Hold a swivelling propeller unit to a blimp's rim. Datum: swivel axis at the rim, x outward.

- Ring: 8 mm tube, 1,439 mm radius, crossing at x = -11. Two caps hold it from above, each by two M3 screws 16 mm apart. The skins leave a 12 mm gap at the rim.
- Support tube: 14 mm, ends at x = -34, 19 below the axis, falling inward at 37°.
- Skin notch: 30 mm wide.
- Rear bearing: 8 × 12 × 3.5, inner face at x = 8. A lid with the front bearing closes the housing at x = 38.
- Servo: 22.8 × 12.2 mm, ears on x = 18.4, output 18 below the axis. The shaft stops at ±140° by a 2 mm pin.
- Housing's sides: a 3 mm lamp in one, at x = 6 and 14 above the axis; through the other a key reaches the shaft's set screws, at x = 15 and 26.
- Inboard: a 44 × 36 mm board, a 22 × 12 mm controller, and leads passing under the ring. Gas film lies close.

A blow of 7 N sideways at x = 711 is the worst load. Fifty a year, light.

Lower clamp jaws, gear case, tube socket and electronics shelf in one piece suit sintered PA12: no tool for 50 a year, and walls of 1.2 mm.

The blow gives 7 × 0.722 = 5.05 N m at the ring. Two clamp jaws 120 mm apart turn that into 42 N each. A bar 11.6 mm high joins them through the skins' gap and runs on into the rear bearing's wall, so the rear bearing's load bypasses the thin case. The front bearing's comes back through lid and case. The rear bearing sees about 135 N, so its seat is bored to 11.94 mm for a press fit. Sintering strays by some 0.2 mm, over three times the 0.06 mm of squeeze, and a seat sintered at its finished size could come out too wide to bore. So it is drawn at 11.5 mm, which leaves at least 0.24 mm across for the boring.

The case is 28 mm wide, 1 mm clear of the notch each side. The servo's upper seat doubles as the swivel's stop. The support tube enters a 14.3 mm socket 40 mm deep, with a cross screw to key it.

Inboard, a shelf 1.6 mm thick carries board and controller, and a fence rising to 24 mm above the axis keeps the gas film off them. A trough 22 mm wide takes the leads under the ring.

The part in FreeCAD (millimetres):

```python
"""Rim bracket."""

from math import acos, asin, atan2, cos, degrees, radians, sin, sqrt, tan
import FreeCAD as App
import Part
from FreeCAD import Vector

RIM = 1450
RIM_GAP = 6  # each cover ends this far from the equator; the zip closes the gap
LOWER = dict(height=710, cap=700, cap_angle=19, flank=3000)
POLE = 75
BETWEEN_ARCS = 30  # straight between the arcs
RING_R = RIM - 11
RING_D = 8
ARCH_D = 14
ARCH_DEPTH = 10
ARCH_END = 35
ARCH_SOCKET, ARCH_PLAY, ARCH_SCREW = (18.6, 40), 0.15, (20, 11.2)  # the screw's point keys the tube: along the socket, and its seat
WALL, PLAY = 1.2, 0.2  # of sintered pieces; the play is that of each side
BLOCK_X, BLOCK_W, BLOCK_Z = (1, 38), 28, (-45, 34)
LID_SCREWS = [(y, z) for y in (-10, 10) for z in (BLOCK_Z[0] + 4, BLOCK_Z[1] - 4)]
BAR_H, BAR_W = 11.6, 9.5
LAMP_AT = (6, 14)
CLAMP_Y, CLAMP_W, CLAMP_X = 60, 14, (-24, 10)
CLAMP_SCREWS = (RING_R - RIM - 8, RING_R - RIM + 8)
CLAMP_ANGLE = degrees(asin(CLAMP_Y / RIM))
RIM_BOARD = (44, 36)
RIM_BOARD_X = -52
BOARD_EDGE = 3.5
PILOT_2 = 1.6
PILOT = 1.7
INSERT_D = 4
BEARING = (8, 12, 3.5)  # MR128ZZ
BEARING_SEAT = 11.94  # as bored: a press fit in nylon; each bearing is also trapped against its shoulder
SINTERED_SEAT = 11.5  # leaves stock for the boring
OUTER_SEAT = 10.8
REAR_BEARING = 8
WELL_W, WELL_R = 16, 2  # behind the rear bearing, where the lamp's lead rises; either side of it the bar is solid
MODULE = 1
TEETH = 18
CENTRES = MODULE * TEETH
HUB_D = 14
GEAR_HUB_X = 23
CHAMFER = 0.3
COLLAR_X = REAR_BEARING + BEARING[2]
SET_SCREWS = (COLLAR_X + 3.5, GEAR_HUB_X + 3)
STOP = 140
STOP_PIN = 2
SERVO_X = 18.4  # face that its ears bear on
SERVO_LEAD_Y, SERVO_LEAD_WAY = -4.5, (4, 2)  # the lead leaves the servo's upper end, and passes under the seat as the servo goes in
TONGUE_X, TONGUE_Y, TONGUE_Z = (-81, -27), (-21, 34), (-BAR_H / 2, -RING_D / 2 - PLAY)  # it carries board and speed controller
TROUGH_W, TROUGH_Z, WIRE_EYE = 22, (-22, -20), 7  # all leads pass under the ring, with their plugs on; the floor's two faces
FENCE_X, FENCE_H, FENCE_T = -58, 24, 1.6  # keeps the gas cell off the board
SERVO_L = 22.8
SERVO_W = 12.2
EAR_PITCH = 27.8
SERVO_NEAR = 6.1
SERVO_MID = SERVO_NEAR - SERVO_L / 2
EARS = (SERVO_MID - EAR_PITCH / 2, SERVO_MID + EAR_PITCH / 2)
EAR_PILOT = 6.5  # depth
LIP = 1
X, Y, Z = Vector(1, 0, 0), Vector(0, 1, 0), Vector(0, 0, 1)


def block(x, y, z):
    """A box between the limits x, y and z."""
    return Part.makeBox(abs(x[1] - x[0]), abs(y[1] - y[0]), abs(z[1] - z[0]), Vector(min(x), min(y), min(z)))


def rounded(box, axis, radius):
    """The box with its edges along axis rounded."""
    edges = [e for e in box.Edges if e.tangentAt(e.FirstParameter).cross(axis).Length < 1e-6]
    return box.makeFillet(radius, edges)


def prism(points, way):
    return Part.Face(Part.makePolygon(points + [points[0]])).extrude(way)


def placed(shape, place):
    return shape.transformed(place.toMatrix())


def both(width):
    return -width / 2, width / 2


def corners(size, x=0, edge=BOARD_EDGE):
    return [(x + i * (size[0] / 2 - edge), j * (size[1] / 2 - edge)) for i in (-1, 1) for j in (-1, 1)]


def outward(slope):
    """The cloth's normal where it slopes so much. The support tube's seat is worked out pole up, from the hull's centre, and then flipped."""
    return Vector(sin(radians(slope)), 0, cos(radians(slope)))


def rim_slope(half):
    """Slope at the rim of a gore's middle line, which runs there straight from its second arc."""
    cap, turn = Vector(POLE, 0, half["height"] - half["cap"]), half["cap_angle"]
    flank = cap + outward(turn) * (half["cap"] - half["flank"]) + outward(turn + 90) * BETWEEN_ARCS
    way = Vector(RIM, 0, RIM_GAP) - flank
    return degrees(atan2(way.x, way.z) - acos(half["flank"] / way.Length))


SLOPE = rim_slope(LOWER)
FLIP = App.Placement(Vector(), App.Rotation(X, 180))  # from pole up to keel down
ON_COVER = App.Placement(Vector(RIM, 0, RIM_GAP), App.Rotation(Y, outward(SLOPE - 90), outward(SLOPE), "ZXY"))  # Z stands off the cloth, and Y runs toward the pole
ARCH_FOOT = ON_COVER * App.Placement(Vector(0, ARCH_END, -ARCH_DEPTH), App.Rotation(X, -90))  # its outer end: Z runs into the tube, X across it
ARCH_KEY = App.Placement(Vector(0, 0, ARCH_SCREW[0]), App.Rotation(Y, -90))
ARCH_SEAT = App.Placement(Vector(-RIM, 0, 0), App.Rotation()) * FLIP * ARCH_FOOT


def at_clamps(shape):
    return [shape.rotated(Vector(-RIM, 0, 0), Z, way * CLAMP_ANGLE) for way in (-1, 1)]


def ring_groove():
    groove = Part.makeTorus(RING_R, RING_D / 2, Vector(-RIM, 0, 0), Z, 0, 360, 20)
    return groove.rotated(Vector(-RIM, 0, 0), Z, -10)


def clamp_jaw(side, hole):
    jaw = rounded(block(CLAMP_X, both(CLAMP_W), (side * PLAY, side * BAR_H / 2)), Z, 2)
    holes = [Part.makeCylinder(hole / 2, BAR_H, Vector(x, 0, -BAR_H / 2)) for x in CLAMP_SCREWS]
    return jaw.cut(holes + [ring_groove()])


def tongue_block(z, inward=0):
    x = TONGUE_X[0] + inward, TONGUE_X[1] - inward
    y = TONGUE_Y[0] + inward, TONGUE_Y[1] - inward
    return rounded(block(x, y, z), Z, 6 - inward)


def case_block(x, inward=0):
    z = BLOCK_Z[0] + inward, BLOCK_Z[1] - inward
    return rounded(block(x, both(BLOCK_W - 2 * inward), z), X, 4 - inward)


def bearing_seat(x, depth):
    """An MR128 seat, yet to be bored, whose shoulder lies at x, open toward +X with a lead-in of finished size."""
    return [
        Part.makeCylinder(SINTERED_SEAT / 2, depth, Vector(x, 0, 0), X),
        Part.makeCylinder(OUTER_SEAT / 2, LIP, Vector(x - LIP, 0, 0), X),
        Part.makeCone(BEARING_SEAT / 2, BEARING_SEAT / 2 + CHAMFER, CHAMFER, Vector(x + depth - CHAMFER, 0, 0), X),
    ]


# bar that fills the gap between the covers
def bar_point(r, y):
    return Vector(sqrt(r ** 2 - y ** 2) - RIM, y, -BAR_H / 2)


bar_end = CLAMP_Y - 4
inner = [bar_point(RIM + 0.3, y) for y in (-bar_end, 0, bar_end)]
outer = [bar_point(RIM + BAR_W, y) for y in (bar_end, 0, -bar_end)]
bar_outline = Part.Wire([
    Part.Arc(*inner).toShape(),
    Part.LineSegment(inner[2], outer[0]).toShape(),
    Part.Arc(*outer).toShape(),
    Part.LineSegment(outer[2], inner[0]).toShape(),
])
bracket = Part.Face(bar_outline).extrude(Vector(0, 0, BAR_H))
bracket = bracket.cut(at_clamps(block(both(50), both(CLAMP_W + 0.6), (-PLAY, BAR_H - PLAY))))
bracket = bracket.fuse(at_clamps(clamp_jaw(-1, INSERT_D))).removeSplitter()

# neck under the ring, with the socket of the support tube (ARCH)
below, above = (ARCH_SEAT.multVec(Vector(0, y, 10)) for y in both(ARCH_SOCKET[0] + 0.4))
knee = below.x + (TROUGH_Z[0] - below.z) / tan(radians(SLOPE))
neck_outline = [(BLOCK_X[0] + WALL, TONGUE_Z[1]), (above.x, TONGUE_Z[1]), (above.x, above.z), (below.x, below.z), (knee, TROUGH_Z[0]),
                (BLOCK_X[0] + WALL, TROUGH_Z[0])]
neck = prism([Vector(x, -BLOCK_W / 2, z) for x, z in neck_outline], Vector(0, BLOCK_W, 0))
socket = placed(Part.makeCylinder(ARCH_SOCKET[0] / 2, ARCH_SOCKET[1]), ARCH_SEAT)
key = placed(Part.makeCylinder(3, ARCH_SCREW[1]), ARCH_SEAT * ARCH_KEY)
bracket = bracket.fuse([neck, socket, key]).removeSplitter()
bore_r = ARCH_D / 2 + ARCH_PLAY
bracket = bracket.cut(placed(Part.makeCylinder(PILOT / 2, ARCH_SCREW[1]), ARCH_SEAT * ARCH_KEY))
bracket = bracket.cut(placed(Part.makeCylinder(bore_r, ARCH_SOCKET[1]), ARCH_SEAT))
bracket = bracket.cut(placed(Part.makeCone(bore_r, bore_r + 0.6, 0.6, Vector(0, 0, ARCH_SOCKET[1] - 0.6)), ARCH_SEAT)).removeSplitter()

# tongue for the rim board and the speed controller, with its fence
fence_z = TONGUE_Z[1], FENCE_H
fence = tongue_block(fence_z).cut(tongue_block(fence_z, FENCE_T))
fence = fence.cut(block((FENCE_X, TONGUE_X[1] + 1), (TONGUE_Y[0] - 1, TONGUE_Y[1] + 1), (fence_z[0] - 1, fence_z[1] + 1)))
fence = fence.makeFillet(0.6, [e for e in fence.Edges if e.CenterOfMass.z > FENCE_H - 0.01])
board_screws = [Vector(x, y, -BAR_H / 2) for x, y in corners(RIM_BOARD, RIM_BOARD_X)]
bracket = bracket.fuse([tongue_block(TONGUE_Z), fence]).removeSplitter()
bracket = bracket.fuse([Part.makeCylinder(2.6, BAR_H / 2, p) for p in board_screws]).removeSplitter()
bracket = bracket.cut([Part.makeCylinder(PILOT / 2, BAR_H / 2, p) for p in board_screws])

# gear case
bracket = bracket.fuse(case_block(BLOCK_X)).removeSplitter()
bracket = bracket.cut(case_block((BLOCK_X[0] + WALL, BLOCK_X[0] + WALL + BLOCK_X[1]), WALL)).removeSplitter()
lid_screws = [Vector(BLOCK_X[1] - 9, y, z) for y, z in LID_SCREWS]
bracket = bracket.fuse([Part.makeCylinder(3.2, 9, p, X) for p in lid_screws]).removeSplitter()
bracket = bracket.cut([Part.makeCylinder(PILOT / 2, 9, p, X) for p in lid_screws])
bracket = bracket.fuse(block((REAR_BEARING - LIP, COLLAR_X), both(BLOCK_W - 2 * WALL), (-8, 8))).removeSplitter()
# the bar runs on through the case into the bearing's wall
well = BLOCK_X[0] + WALL, REAR_BEARING - LIP
well_z = TONGUE_Z[1], BAR_H / 2
bar_in_case = block(well, both(BLOCK_W - 2 * WALL), well_z).cut(rounded(block(well, both(WELL_W), well_z), Z, WELL_R))
bracket = bracket.fuse(bar_in_case).removeSplitter()
for tool in bearing_seat(REAR_BEARING, BEARING[2]):
    bracket = bracket.cut(tool)

# seats of the servo's ears; the upper one is also the stop of the swivel
stop_way = Vector(0, -sin(radians(STOP)), cos(radians(STOP)))
stop_side = Vector(0, -sin(radians(STOP + 90)), cos(radians(STOP + 90)))
flank = [stop_way * r + stop_side * (STOP_PIN / 2) for r in (7, 11)]
floor = SERVO_NEAR + 0.3 - CENTRES
seat_outline = [(p.y, p.z) for p in flank] + [(flank[1].y, floor), (-flank[1].y, floor)] + [(-p.y, p.z) for p in flank[::-1]]
seat_x = COLLAR_X - 2, SERVO_X
seat = prism([Vector(seat_x[0], y, z) for y, z in seat_outline], Vector(seat_x[1] - seat_x[0], 0, 0))
seat = seat.cut(Part.makeCylinder(HUB_D / 2 + 0.3, seat_x[1] - seat_x[0], Vector(seat_x[0], 0, 0), X))
lead_y = SERVO_LEAD_Y - SERVO_LEAD_WAY[0] / 2, SERVO_LEAD_Y + SERVO_LEAD_WAY[0] / 2
lead_z = SERVO_NEAR - CENTRES, SERVO_NEAR - CENTRES + SERVO_LEAD_WAY[1]
seat = seat.cut(block(seat_x, lead_y, lead_z))
lower_seat = block((BLOCK_X[0], SERVO_X), both(SERVO_W), (BLOCK_Z[0] + 0.5, SERVO_NEAR - SERVO_L - 0.3 - CENTRES))
bracket = bracket.fuse([seat, lower_seat]).removeSplitter()
bracket = bracket.cut([Part.makeCylinder(PILOT_2 / 2, EAR_PILOT, Vector(SERVO_X - EAR_PILOT, 0, z - CENTRES), X) for z in EARS])

# holes for the set screws' key, which also let air in
bracket = bracket.cut([Part.makeCylinder(2, 2 * WALL, Vector(x, BLOCK_W / 2 - WALL, 0), Y) for x in SET_SCREWS])

# trough for the leads, the eye through which the motor's leaves the shaft in a straight line, and the lamp's hole
bracket = bracket.cut(block((TONGUE_X[1], BLOCK_X[0] + WALL), both(TROUGH_W), (TROUGH_Z[1], TONGUE_Z[1])))
eye_r = WIRE_EYE / 2
eye = Part.Wire([
    Part.Arc(Vector(0, -eye_r, 0), Vector(0, 0, eye_r), Vector(0, eye_r, 0)).toShape(),
    Part.LineSegment(Vector(0, eye_r, 0), Vector(0, eye_r, -WIRE_EYE)).toShape(),
    Part.Arc(Vector(0, eye_r, -WIRE_EYE), Vector(0, 0, -WIRE_EYE - eye_r), Vector(0, -eye_r, -WIRE_EYE)).toShape(),
    Part.LineSegment(Vector(0, -eye_r, -WIRE_EYE), Vector(0, -eye_r, 0)).toShape(),
])
bracket = bracket.cut(Part.Face(eye).extrude(Vector(BLOCK_X[0] + WALL, 0, 0)))
bracket = bracket.cut(Part.makeCylinder(1.6, 2 * WALL, Vector(LAMP_AT[0], -BLOCK_W / 2 - WALL, LAMP_AT[1]), Y))

result = bracket.removeSplitter()
Part.show(result)
```
